The power lead of a 200 V servo motor enters through a window in its top, and this part shelters that joint to IP65, keeps the phase plug down and holds the lead against a 50 N pull. Heights are from the shaft axis and lengths rearward from the mounting face, in mm: the seat is a flat at 39.3, 41 wide, from 35.5 back across a casting seam at 63, with M2.5 holes 15.8 either side at 46.6 and 65.7, and a 2 mm sponge gasket to be squeezed to 1.25. The plug, 19 wide, lies from 53.5 to 57.6 and reaches 48.6; an M3 earth screw and its tag stand on the seat at 56.2, 13.7 left of the middle seen from the rear, and reach 43.6; the lead's soft arched grommet is 18.6 wide at its foot (40.55) and 54.3 high, with a collar from 40.8 to 42.8 that stands 0.7 out. Stay below 65 and ahead of 73; the seat reaches 113 °C, and 100,000 are needed a year.

Live joints on a hot casting call for a flame-retardant insulator, so I mould it in PBT-GF30 V0 with 1.5 mm walls. It parts at its rim and needs no slide.

The grommet's collar reaches 55.0, so the room's roof is at 55.1 and the top at 56.6. Behind the plug the height drops to a ledge at 49.8.

The opening for the lead is an arch, open at the foot, with sides that lean about 13°. The part can then close downward over a lead already in place, and the leaning sides squeeze the grommet by 0.4 mm a side as they arrive. The wall round the arch stops the collar when the lead is pulled.

Four feet, 1.25 mm high, land on metal round the screws and set the gasket's squeeze. The front screws sit in niches at 49.8, level with the rear ones, so one 14 mm length fits all four. Both niches run out through the front face: closed in front, they would leave the wall there about 3.4 mm thick, over twice the other walls, and it could sink or hold voids. A rib ends 0.15 mm above the plug and keeps it from rising.

The model, in build123d:

```python
"""Power lead housing."""

import functools
import math
from build123d import *

PAD_Y = 39.3  # milled seat of the power lead housing
FORK_Z = 55.2
FORK_TOP = 48.6
PHASE_PLUG_W = 19
GASKET_SET = 1.25
GASKET_LAND = 1.2  # that seals round each screw
ARCH_GRIP = 0.4
FOOT_PLAY = 0.2
BOX_W, BOX_FROM, BOX_STEP, BOX_TO, BOX_WALL = 40, 39, 59.5, 68.3, 1.5
BOX_Y = PAD_Y + GASKET_SET
BOX_ROOM_END = 61.3
BOX_R = BOX_WALL / 2
BOX_TOP, BOX_TOP_W, BOX_SHOULDER, BOX_SEAT_Y = 56.6, 32.6, 50.5, 49.8
BOX_SCREW_X, BOX_SCREW_Z, NICHE_END, BOX_FOOT_D = 15.8, (46.6, 65.7), 50.6, 4.8
ARCH_W = 18.2
ARCH_R = 7.7
LEAD_Y = 46.6


def level(y):
    """A plane at height y that looks up; its sketch's y is the piece's -z."""
    return Plane((0, y, 0), x_dir=(1, 0, 0), z_dir=(0, 1, 0))


def plan(y, x0, x1, z0, z1, radius):
    """A rounded rectangle seen from above, at height y."""
    with BuildSketch(level(y)) as outline:
        with Locations(((x0 + x1) / 2, -(z0 + z1) / 2)):
            RectangleRounded(x1 - x0, z1 - z0, radius)
    return outline.sketch


def screw_bays(screws, radius):
    """Seen from above: a bay round each screw (x, z), open to the side."""
    with BuildSketch() as bays:
        with Locations(*[(x + math.copysign(radius, x), -z) for x, z in screws]):
            SlotCenterToCenter(2 * radius, 2 * radius)
    return bays.sketch


def sharp_corners(outline):
    """The vertices at which a closed outline kinks."""
    edges = outline.order_edges()
    return [outline.vertices().sort_by_distance(edge @ 0)[0] for before, edge in zip([edges[-1], *edges], edges) if (before % 1).get_angle(edge % 0) > 1]


def kinked(part, edge):
    """Whether two faces meet at an angle along this edge."""
    first, second = [face.normal_at(edge @ 0.5) for face in part.faces() if edge in face.edges()]
    return first.get_angle(second) > 1


def polar(radius, degrees):
    return radius * math.cos(math.radians(degrees)), radius * math.sin(math.radians(degrees))


BOX_SCREWS = [(side * BOX_SCREW_X, z) for z in BOX_SCREW_Z for side in (-1, 1)]


def arch(z, grow=0.0):
    """The outline of the power grommet, and of its gate in the wall."""
    with BuildSketch(Plane.XY.offset(z)) as outline:
        with BuildLine():
            lean = math.degrees(math.atan2(ARCH_W / 2 - ARCH_R, LEAD_Y - BOX_Y))
            x, y = polar(ARCH_R + grow, lean)
            foot = x + (LEAD_Y + y - BOX_Y) * math.tan(math.radians(lean))
            Polyline((-x, LEAD_Y + y), (-foot, BOX_Y), (foot, BOX_Y), (x, LEAD_Y + y))
            ThreePointArc((x, LEAD_Y + y), (0, LEAD_Y + ARCH_R + grow), (-x, LEAD_Y + y))
        make_face()
    return outline.sketch


def box_shape(inset):
    """The power lead housing's chamber, or with an inset its room: a block with bevelled shoulders."""
    half = BOX_W / 2 - inset
    with BuildPart() as solid:
        extrude(plan(BOX_Y, -half, half, BOX_FROM + inset, BOX_STEP - inset, BOX_R + 0.35 if inset else 1.2), amount=BOX_TOP - BOX_Y - inset, taper=1)
        with BuildSketch(Plane.XY.offset(BOX_FROM - 1)):
            Polygon((half, BOX_SHOULDER - 0.6 - 0.3 * inset), (half + 1, BOX_TOP), (BOX_TOP_W / 2 - 1.17 * inset, BOX_TOP), align=None)
            mirror(about=Plane.YZ)
        extrude(amount=BOX_TO - BOX_FROM, mode=Mode.SUBTRACT)
    return solid.part


def box_chamber():
    """The high part of the room, between the walls round the two niches and behind them."""
    with BuildPart() as chamber:
        add(box_shape(BOX_WALL))
        for x0, x1 in ((BOX_SCREW_X, BOX_W), (-BOX_W, -BOX_SCREW_X)):
            extrude(plan(BOX_TOP, x0 - 4.6, x1 + 4.6, BOX_FROM - 5, NICHE_END + BOX_WALL, 3), amount=BOX_Y - BOX_TOP, taper=1, mode=Mode.SUBTRACT)
        fillet([edge for edge in chamber.edges() if edge.center().Y > BOX_Y + 0.1 and kinked(chamber.part, edge)], BOX_R)
    return chamber.part


def low_room(half, z0, z1, screws=()):
    """A room one wall under the screws' seats, round their posts."""
    with BuildPart() as room:
        with BuildSketch(level(BOX_Y), mode=Mode.PRIVATE) as mouth:
            with Locations((0, -(z0 + z1) / 2)):
                Rectangle(2 * half, z1 - z0)
            if screws:
                add(screw_bays(screws, BOX_FOOT_D / 2 + FOOT_PLAY + GASKET_LAND - 0.15), mode=Mode.SUBTRACT)
            fillet(sharp_corners(mouth.wire()), BOX_R + 0.25)
        extrude(mouth.sketch, amount=BOX_SEAT_Y - BOX_WALL - BOX_Y)
        draft([face for face in room.faces() if abs(face.normal_at().Y) < 0.1], level(BOX_Y), 1)
        fillet(room.faces().sort_by(Axis.Y)[-1].edges(), BOX_R)
    return room.part


@functools.cache
def box_rooms():
    with BuildPart() as rooms:
        add(box_chamber())
        # The room goes on under the niches and the ledge, past the phase plug and the earth screw; behind it the ledge is hollow
        add(low_room(BOX_W / 2 - BOX_WALL, BOX_FROM + BOX_WALL, BOX_ROOM_END, BOX_SCREWS[:2]))
        add(low_room(BOX_SCREW_X - 2.9, BOX_ROOM_END + BOX_WALL, BOX_TO - BOX_WALL))
        # Rib over the phase plug and its forks
        extrude(plan(FORK_TOP + 0.15, -PHASE_PLUG_W / 2, PHASE_PLUG_W / 2, FORK_Z - 0.5, FORK_Z + 0.5, 0.4), amount=BOX_TOP - FORK_TOP, taper=-0.6, mode=Mode.SUBTRACT)
        fillet(rooms.edges(Select.NEW), BOX_R / 2)
        extrude(arch(BOX_FROM - 1, -ARCH_GRIP), amount=BOX_WALL + 1.6)
    return rooms.part


z = BOX_SCREW_Z[0]
with BuildPart() as box:
    add(box_shape(0))
    chamfer([edge for edge in box.faces().sort_by(Axis.Y)[-1].edges().filter_by(Axis.X)], 0.9)
    extrude(plan(BOX_Y, -BOX_W / 2, BOX_W / 2, BOX_STEP - 5, BOX_TO, 1.2), amount=BOX_SEAT_Y - BOX_Y, taper=1)
    add(box_rooms(), mode=Mode.SUBTRACT)
    # Niches for the front screws, open to the front, so that no thick lump stands ahead of them
    for x0, x1 in ((BOX_SCREW_X, BOX_W), (-BOX_W, -BOX_SCREW_X)):
        extrude(plan(BOX_SEAT_Y, x0 - 3, x1 + 3, BOX_FROM - 5, NICHE_END, 2), amount=8, taper=-1, mode=Mode.SUBTRACT)
    # Feet that set the gasket's squeeze, and the screw holes through them
    with BuildSketch(level(BOX_Y)):
        with Locations(*[(x, -z) for x, z in BOX_SCREWS]):
            Circle(BOX_FOOT_D / 2)
    extrude(amount=-GASKET_SET, taper=2)
    with BuildSketch(level(PAD_Y)):
        with Locations(*[(x, -z) for x, z in BOX_SCREWS]):
            Circle(3 / 2)
    extrude(amount=BOX_SEAT_Y - PAD_Y, taper=0.6, mode=Mode.SUBTRACT)
    # Dimple in the top
    with Locations(level(BOX_TOP)), Locations((0, -z)):
        Cone(1, 1.4, 0.4, align=(Align.CENTER, Align.CENTER, Align.MAX), mode=Mode.SUBTRACT)

result = box.part
```
